Job: to lead the weight of a hanging cargo pod from an aircraft's belly up into its thin plastic sides. The frame stands across the body, round the way by which the fuel tank slides in.

Datum: the belly's inside, on the centreline.

- Hull inside: half width 116 mm at 31 mm height, straight to 161 at 149 mm; the lower corners have a 44 mm radius.
- Tank: half width 103 mm at 21 mm height, 149 at 164 mm, corners 22 mm. It needs about 3 mm of play at its sides.
- Two rails, 18 mm wide and 12 high, pass through, centred 67 mm to each side, with undersides at 9 mm.
- The wing's carrying plates, 4 mm thick, end at 149 mm height, from 146 to 150 mm off the centre.
- The cargo plate, 140 mm wide and 9 thick, lies on the belly, butts on the rear face and brings 441 N at 3 g.

Yearly need: 100.

Hull and tank leave only a narrow U between them, so the frame takes all of it. The inner edge follows the tank with 3 mm of play at the sides and 24 mm corners. The outer edge follows the hull, less a bond line.

That leaves the arms about 7 mm wide just above the lower corners and 14 mm at the top, where they meet the carrying plates. The frame is 3 mm aluminium 7075-T6, with a yield point of about 480 MPa. At the narrowest place half the load, 220 N, pulls with 220 / (7 x 3) = 10.5 MPa. The pull leaves by the bonded outer edge, 3.5 mm off the arm's middle, so bending adds 220 x 3.5 / (3 x 7² / 6) = 31 MPa. Together that is 42 MPa, under a tenth of the yield point.

The load doesn't have to reach the top. Each arm is bonded to the hull over some 130 mm, and 220 N over 130 x 3 mm is 0.6 MPa of shear. The aluminium is sanded and degreased just before it is bonded.

Two notches, open upward, take the rails flush with the lower edge, so the tank slides over both without a step. One piece across the belly keeps both arms in line, and a water jet cuts the whole outline from flat sheet, without the heat that can crack this alloy's edges. The edges are then rounded by about 0.5 mm, so that they don't cut into the tank as it slides in or shakes in flight.

The metal is there for the strip under the rails: the notches leave it only 9 mm high, and in 6 mm birch plywood that would be too weak. The line of the hull's side, carried on down, meets the strip 106 mm off the centre, and the cargo plate ends at 70. So 220 N bends it over at least 36 mm: 7.9 N m on 6 x 9² / 6 = 81 mm³ would be 98 MPa, over twice the 40 MPa or so that birch plywood bears. In 3 mm aluminium the strip has 3 x 9² / 6 = 40.5 mm³ and sees 196 MPa. Where the load comes in nearer the centre, the strip is bent most at the notch's inner end, 58 mm off the centre: 220 N over 48 mm is 10.6 N m, or 261 MPa, a little over half the yield point, so it holds there too. The frame weighs 55 g, about twice as much as in plywood.

The part in build123d (millimetres):

```python
"""Cargo frame, laid flat: x to starboard, y up from 269.2 mm below the belly's inside, z aft from 6 mm ahead of the cargo plate."""

import math
from bisect import bisect
from functools import cache
from build123d import *

HANDS = (-1, 1)
BOND = 0.15  # epoxy bond line
FRAME_Z = (3, 6)  # front and rear face: aluminium 7075-T6 sheet, edges rounded 0.5; the cargo plate butts on the rear one
PLY_THICK = 9
POD_WALL = 1.2
WING_Z = 450  # chord plane, and the pod's parting behind the cover
CHINE_ANGLE = 9
SEAM_X = 820
BELLY_Z = 268
CROWN_LEAN = 0.25
POD = [  # x, half width at WING_Z, lean of the side, bilge radius, belly, crown, fullness of the crown
    (-20, 43, 14, 5, 309, 326, 2.2),
    (-10, 65, 14, 14, 302, 356, 2.2),
    (20, 94, 14, 30, 288, 406, 2.3),
    (80, 127, 14, 42, 275, 468, 2.4),
    (160, 157, 14, 45, 269, 520, 2.4),
    (260, 178, 14, 45, BELLY_Z, 553, 2.4),
    (380, 188, 15, 45, BELLY_Z, 568, 2.4),
    (520, 192, 17, 45, BELLY_Z, 565, 2.4),
    (670, 189, 20, 45, BELLY_Z, 548, 2.4),
    (820, 182, 21, 45, BELLY_Z, 526, 2.3),
    (1000, 175, 21, 45, BELLY_Z, 522, 2.0),
    (1200, 165, 20, 45, BELLY_Z, 518, 2.0),
    (1290, 144, 16, 52, BELLY_Z, 515, 2.1),
    (1380, 114, 9, 68, 288, 511, 2.2),
    (1455, 99, 4, 85, 312, 507, 2.3),
    (1500, 92, 3, 85, 324, 504, 2.3),
]
RAIL_Y = 67
RAIL_W = 18
RAIL_H = 12
LEG_PLATE_Z = BELLY_Z + POD_WALL + BOND
RAIL_Z = LEG_PLATE_Z + PLY_THICK
FLOOR_Z = RAIL_Z + RAIL_H
CARRY_Z = 418
TANK_WAY = (106, 155, 442)
CARGO_PLATE = ((1002, 1098), 140)
X = Vector(1, 0, 0)
CUT = Mode.SUBTRACT


def tan(degrees):
    return math.tan(math.radians(degrees))


def steps(a, b, count):
    return [a + (b - a) * k / count for k in range(count + 1)]


def window(xs, ys, radius=0):
    with Locations((sum(xs) / 2, sum(ys) / 2)):
        size = abs(xs[1] - xs[0]), abs(ys[1] - ys[0])
        RectangleRounded(*size, radius, mode=CUT) if radius else Rectangle(*size, mode=CUT)


def closed(*edges):
    return Wire([*edges, Edge.make_line(edges[-1] @ 1, edges[0] @ 0)])


def spline(points):
    return Edge.make_spline(points, parameters=[float(k) for k in range(len(points))])


def table(rows, x):
    """The row at x, on curves that pass through the given rows and never overshoot them."""
    k = min(max(bisect([r[0] for r in rows], x) - 1, 0), len(rows) - 2)
    rate = lambda i, c: (rows[i + 1][c] - rows[i][c]) / (rows[i + 1][0] - rows[i][0])

    def slope(i, c):
        p, q = rate(max(i - 1, 0), c), rate(min(i, len(rows) - 2), c)
        return 2 * p * q / (p + q) if p * q > 0 else 0
    h = rows[k + 1][0] - rows[k][0]
    t = (x - rows[k][0]) / h
    return [(1 + 2 * t) * (1 - t) ** 2 * rows[k][c] + t * t * (3 - 2 * t) * rows[k + 1][c]
            + h * t * (1 - t) * ((1 - t) * slope(k, c) - t * slope(k + 1, c)) for c in range(1, len(rows[0]))]


def sunk(surface, s, t, depth, axis):
    """The point that lies depth beneath surface(s, t), in the section at s."""
    inward = axis.cross(surface(s, t + 1e-4) - surface(s, t - 1e-4)).normalized()
    growth = (surface(s + 0.5, t) - surface(s - 0.5, t)).dot(inward)
    return surface(s, t) + inward * depth * math.hypot(1, growth)


def chine_z(x):
    return WING_Z + (x - SEAM_X) * tan(CHINE_ANGLE)


def side_y(x, z):
    half, lean = table(POD, x)[:2]
    return half - (WING_Z - z) * tan(lean)


def side_at(x, z, hand=1):
    """A point on the hull's side, and the way out there."""
    out = Vector(side_y(x - 0.5, z) - side_y(x + 0.5, z), hand, -tan(table(POD, x)[1]))
    return Vector(x, hand * side_y(x, z), z), out.normalized()


def inner_y(x, z, depth):
    return side_y(x, z) - depth / side_at(x, z)[1].Y


def crown_point(x, angle, forward):
    """The pod's upper skin: angle runs from the right chine (0) over the top to the left (pi)."""
    mid = chine_z(x) if forward else WING_Z
    top, power = table(POD, x)[4:]
    c, s = math.cos(angle), math.sin(angle)
    reach = (abs(c) ** power + abs(s) ** power) ** (-1 / power)
    return Vector(x, (side_y(x, mid) - CROWN_LEAN * (top - mid) * reach * s) * reach * c, mid + (top - mid) * reach * s)


def hull_section(x, depth, top):
    """The hull across x up to top: leaning sides, round bilges and a flat belly."""
    _, lean, radius, belly = table(POD, x)[:4]
    belly += depth * math.hypot(1, table(POD, x + 0.5)[3] - table(POD, x - 0.5)[3])
    radius, turn = radius - depth, math.radians(90 - lean)
    flat = inner_y(x, belly, depth) - radius * math.tan(turn / 2)
    bilge = lambda hand, f: (x, hand * (flat + radius * math.sin(turn * f)), belly + radius * (1 - math.cos(turn * f)))
    rim = lambda hand: (x, hand * (bilge(1, 1)[1] + (top - bilge(1, 1)[2]) * tan(lean)), top)
    return closed(Edge.make_line(rim(1), bilge(1, 1)), Edge.make_three_point_arc(*(bilge(1, f) for f in (1, 0.5, 0))),
                  Edge.make_line(bilge(1, 0), bilge(-1, 0)), Edge.make_three_point_arc(*(bilge(-1, f) for f in (0, 0.5, 1))),
                  Edge.make_line(bilge(-1, 1), rim(-1)))


def pod_outline(x, depth, top=None):
    """The pod's section at x, depth inside its skin and laid flat (y, z); cut off level at top, if that is given."""
    flat = Plane.YZ.offset(x)
    lower = hull_section(x, depth, top or WING_Z)
    if top:
        return flat.to_local_coords(lower)
    sides = lower.edges().sort_by(Axis.Z)[:-1]
    right = max((v for e in sides for v in (e @ 0, e @ 1)), key=lambda p: p.Y + p.Z)
    arch = [sunk(lambda s, t: crown_point(s, t, False), x, a, depth, X) for a in steps(0, math.pi, 24)[1:-1]]
    return flat.to_local_coords(Wire([*sides, spline([right, *arch, Vector(x, -right.Y, right.Z)])]))


FIT = POD_WALL + BOND


def tank_way(lap=0):
    """The opening that the tank slides through, grown by lap; laid flat as (y, z)."""
    low, high, top = TANK_WAY
    with BuildSketch(mode=Mode.PRIVATE) as way:
        Polygon((-low, FLOOR_Z), (low, FLOOR_Z), (high, top), (-high, top), align=None)
        fillet(way.vertices(), 24)
        if lap:
            offset(amount=lap)
    return way.sketch


def rail_notches(low=RAIL_Z, high=RAIL_Z + 30):
    for hand in HANDS:
        window((hand * (RAIL_Y - RAIL_W / 2 - 0.1), hand * (RAIL_Y + RAIL_W / 2 + 0.1)), (low, high))


@cache
def make_cargo_frame():
    """Hangs the rails and the cargo plate from the hull's sides and the carry plates; laid flat as (y, z)."""
    with BuildPart() as frame:
        with BuildSketch():
            add(Face(pod_outline(CARGO_PLATE[0][0], FIT, CARRY_Z)))
            add(tank_way(), mode=CUT)
            rail_notches()
        extrude(amount=FRAME_Z[1] - FRAME_Z[0])
    return Pos(0, 0, FRAME_Z[0]) * frame.part


result = make_cargo_frame()
```
